A 7 mm motor drives a toy quadcopter's propeller through one pair of gears, and this is the small one. Measure from the motor's lower face, downward along its shaft.

- Shaft: 1 mm, ending at 6.0 mm, with a knurl of 1.08 mm from 2.5 to 5.5 mm. The motor's bearing nose takes the first 0.6 mm.
- Mating gear: acetal, 56 teeth, module 0.3, 20 degrees, profile shift -0.5, tip circle 17.13 mm, root circle 15.78 mm, face from 1.8 to 3.8 mm, on centres of 9.75 mm. It can drop 1 mm when the propeller is off and must stay in mesh.
- Ratio: 56 to 9.
- Torque 0.9 mN m at 40,000 rpm.
- The pinion passes through a 4.2 mm hole with the motor.
- Held without glue, 400,000 a year.

Nine teeth would be undercut without profile shift: the least shift is (17 - 9) / 17 = 0.47, so I use 0.5. This also thickens the wall under the teeth. The root circle is 2.1 mm, which leaves 0.55 mm round the bore.

The addendum is cut to 0.75 module. The tip circle is then 3.45 mm, and the pinion clears its hole by more than 0.3 mm all round. Tips and roots of the pair clear by 0.13 mm.

It is moulded in PA6, which runs well against acetal. The tooth force is only 0.9 mN m / 1.35 mm = 0.67 N. The bore is 0.99 mm, so the knurl bites by 0.09 mm, and a small chamfer leads the shaft in. At 4.6 mm long the pinion covers the gear's face both in flight and when the gear has dropped.

CAD program (OpenSCAD, mm):

```openscad
// Pinion. z points up along the motor's shaft, and the motor's lower face is at z = 42.8.

$fn = 96;

MODULE = 0.3;
PINION_TEETH = 9;
SHIFT = 0.5;
BACKLASH = 0.1;
PINION_TOOTH = [0.75, 1.5];
MOTOR_SHAFT_D = 1;
PINION_Z = [37, 41.6];
eps = 0.1;

module rod(d, z0, z1) {
    translate([0, 0, z0]) cylinder(d = d, h = z1 - z0);
}

// The chamfer at the upper mouth of a bore, at z.
module lead_in(d, z, size = 0.3) {
    translate([0, 0, z - size - 0.1])
        cylinder(r1 = d / 2 - 0.1, r2 = d / 2 + size + 0.1, h = size + 0.2);
}

function at(r, a) = r * [cos(a), sin(a)];

// Points on the arc from a through b to c.
function arc(a, b, c, n = 12) =
    let (
        u = b - a,
        v = c - a,
        centre = a + [v.y * (u * u) - u.y * (v * v), u.x * (v * v) - v.x * (u * u)] / (2 * cross(u, v)),
        r = norm(a - centre),
        start = atan2(a.y - centre.y, a.x - centre.x),
        end = atan2(c.y - centre.y, c.x - centre.x),
        sweep = (end - start + 540) % 360 - 180
    )
    [for (i = [0:n]) centre + at(r, start + sweep * i / n)];

// A gear's outline with one tooth centred on the angle phase.
module involute(teeth, shift, tooth, phase = 0) {
    pitch = MODULE * teeth / 2;
    angle = 20;
    base = pitch * cos(angle);
    root = pitch + MODULE * (shift - tooth[1]);
    tip = pitch + MODULE * (shift + tooth[0]);
    mid = (base + tip) / 2;

    function inv(r) = let (a = acos(min(base / r, 1))) tan(a) * 180 / PI - a;
    function half(r) =
        (MODULE * (PI / 2 + 2 * shift * tan(angle)) - BACKLASH / 2) / (2 * pitch) * 180 / PI
        + inv(pitch) - inv(r);

    polygon([
        for (k = [0:teeth - 1])
            let (a = phase + 360 * k / teeth)
            each concat(
                [at(root, a - half(base))],
                arc(at(base, a - half(base)), at(mid, a - half(mid)), at(tip, a - half(tip))),
                arc(at(tip, a + half(tip)), at(mid, a + half(mid)), at(base, a + half(base))),
                [at(root, a + half(base))]
            )
    ]);
}

module pinion() {
    difference() {
        translate([0, 0, PINION_Z[0]])
            linear_extrude(height = PINION_Z[1] - PINION_Z[0])
                involute(PINION_TEETH, SHIFT, PINION_TOOTH, phase = 180 / PINION_TEETH);
        rod(MOTOR_SHAFT_D - 0.01, PINION_Z[0] - eps, PINION_Z[1] + eps);
        lead_in(MOTOR_SHAFT_D, PINION_Z[1], 0.1);
    }
}

pinion();
```
